Eight shafts a year, please, for a direct-drive underwater thruster: 0.3 N m at 1,300 rpm, 0.45 N m peak, 22 N of thrust. Water at 0.49 MPa pushes on the wet end.

The datum is the front face of the rear bearing pair. These are two 608 bearings, 8 mm bore, filling the 14 mm behind it. They locate the shaft, and a spring from the front presses it back onto them. A third 608 sits 90 to 97 mm ahead. The rotor, 10 mm bore, is bonded on from 33 to 89 mm ahead.

Behind the pair, a lip seal for an 8 mm shaft lies 23 to 30 mm back. The propeller has an 8.3 mm bore. It is driven by a 3 mm cross pin 34.5 mm back and held by a 1.6 mm washer, whose front face is 56 mm back, and an M6 locknut 7 to 8 mm high. The rear pair and the seal are fitted from the propeller's end.

Since everything at the rear passes over the wet end, the diameters step up towards the middle. The seal's track is 7.96 mm, so the bearings slide over it without scratching it. The journals are 8.004 mm for a light press fit.

The shaft is turned from 316 stainless, as its end runs in water. A 12 mm shoulder at the datum takes the spring's push onto the rear pair. Ahead of it the rotor's seat is 9.96 mm, leaving a thin film for adhesive, and the shaft steps down again to the front journal.

The cross hole is 3 mm, with 4 mm countersinks so that no sharp edge cuts the seal's lip as it passes. Peak torque gives 16 × 450 / (π × 7.96³) = 4.5 MPa in the plain shaft, so even the hole's stress concentration is harmless.

The M6 thread carries the nut's clamping and any reverse thrust, but not the torque. It ends 66 mm behind the datum, just past the locknut.

CAD program (FreeCAD, mm):

```python
"""Propeller shaft. Its threaded tip is z = 0 and z runs forward; the brief's datum, the front face of the rear bearing pair, is z = 66."""

import FreeCAD as App
import Part
from FreeCAD import Vector

STATOR_Z = (99, 151)
BEARING_Z = (52, 59, 156)
PIN_Z = 31.5
PIN_SINK = 4
JOURNAL = 8.004
SEAL_TRACK = 7.96


def section(points):
    """Half the section of a round piece, as (radius, z), ready to revolve about z."""
    corners = [Vector(r, 0, z) for r, z in points]
    return Part.Face(Part.makePolygon(corners + corners[:1]))


SHAFT_THREAD_Z = (0, 11)

(tip, runout), pair, front = SHAFT_THREAD_Z, BEARING_Z[1] + 7, BEARING_Z[2]
part = section([
    (0, tip),
    (3 - 0.7, tip), (3, tip + 0.7),
    (3, runout),
    (2.3, runout),
    (2.3, runout + 2),
    (SEAL_TRACK / 2 - 0.7, runout + 2), (SEAL_TRACK / 2, runout + 2 + 0.7),
    (SEAL_TRACK / 2, BEARING_Z[0] - 2),
    (JOURNAL / 2, BEARING_Z[0] - 1),
    (JOURNAL / 2, pair),
    (6 - 0.3, pair), (6, pair + 0.3),
    (6, STATOR_Z[0]),
    (4.98, STATOR_Z[0]),
    (4.98, front - 0.2), (4.98 - 0.2, front),
    (JOURNAL / 2, front),
    (JOURNAL / 2, front + 8 - 0.5), (JOURNAL / 2 - 0.5, front + 8),
    (0, front + 8),
]).revolve(Vector(0, 0, 0), Vector(0, 0, 1), 360)

part = part.cut(Part.makeCylinder(1.5, 2 * SEAL_TRACK, Vector(-SEAL_TRACK, 0, PIN_Z), Vector(1, 0, 0)))
for way in (1, -1):
    # chamfered, since the seal's lip passes it; the cone starts 1 mm outside the shaft
    sink = Part.makeCone(PIN_SINK / 2 + 1, 0, PIN_SINK / 2 + 1,
                         Vector(way * (SEAL_TRACK / 2 + 1), 0, PIN_Z), Vector(-way, 0, 0))
    part = part.cut(sink)

result = part
Part.show(result)
```
